- Sits between a vibrating bowl drive's rubber mount and the sheet tray that carries it.
- The mount's foot is 32 mm in diameter. Its M8 stud points down, 18 mm long from the foot's underside.
- The tray is 3 mm thick. The stud passes through a slot in it, 9 wide, and is held by an M8 nut 6.8 high underneath.
- Each cup carries about 70 N and constant shaking at about 85 Hz.
- The cup must spread the load over the slot's edges and take the mount's foot.
- It stays visible, and hands and spilled terminals touch it.
- Three go into each machine, 450 a year.

Seen from the side, this is a shallow dish with a hole. I turn it from brass C360 bar: it cuts quickly, needs no coat, and doesn't rust where hands touch it.

The cup is 44 mm across, 6 mm wider all round than the mount's foot, so it rests on broad areas of sheet on both sides of the 9 mm slot. Pressure is no concern at 70 N.

A recess 33 mm wide and 2 deep takes the foot with 0.5 mm clear all round. The floor under it is 4 mm thick. Floor, tray and nut together need 4 + 3 + 6.8 = 13.8 mm of the 18 mm stud, which leaves 4.2 mm of thread showing below the nut.

The hole is 9 mm for the M8 stud. The upper edge has a 2 mm chamfer, so that it isn't sharp to the hand.

CAD program (OpenSCAD, mm):

```openscad
// Mount cup.

$fn = 96;

CLEARANCE = 9;  // M8
CUP_D = 44;
CUP_H = 6;
MOUNT_D = 32;
MOUNT_Z = 4;

CUP_RIM = [[CUP_D / 2 - 2, CUP_H], [CUP_D / 2, CUP_H - 2], [CUP_D / 2, 0]];
CUP_SEAT_D = MOUNT_D + 1;

eps = 0.01;

module cup() {
    difference() {
        rotate_extrude()
            polygon(concat([[0, CUP_H]], CUP_RIM, [[0, 0]]));
        translate([0, 0, MOUNT_Z])
            cylinder(d = CUP_SEAT_D, h = CUP_H - MOUNT_Z + eps);
        translate([0, 0, -eps])
            cylinder(d = CLEARANCE, h = CUP_H + 2 * eps);
    }
}

cup();
```
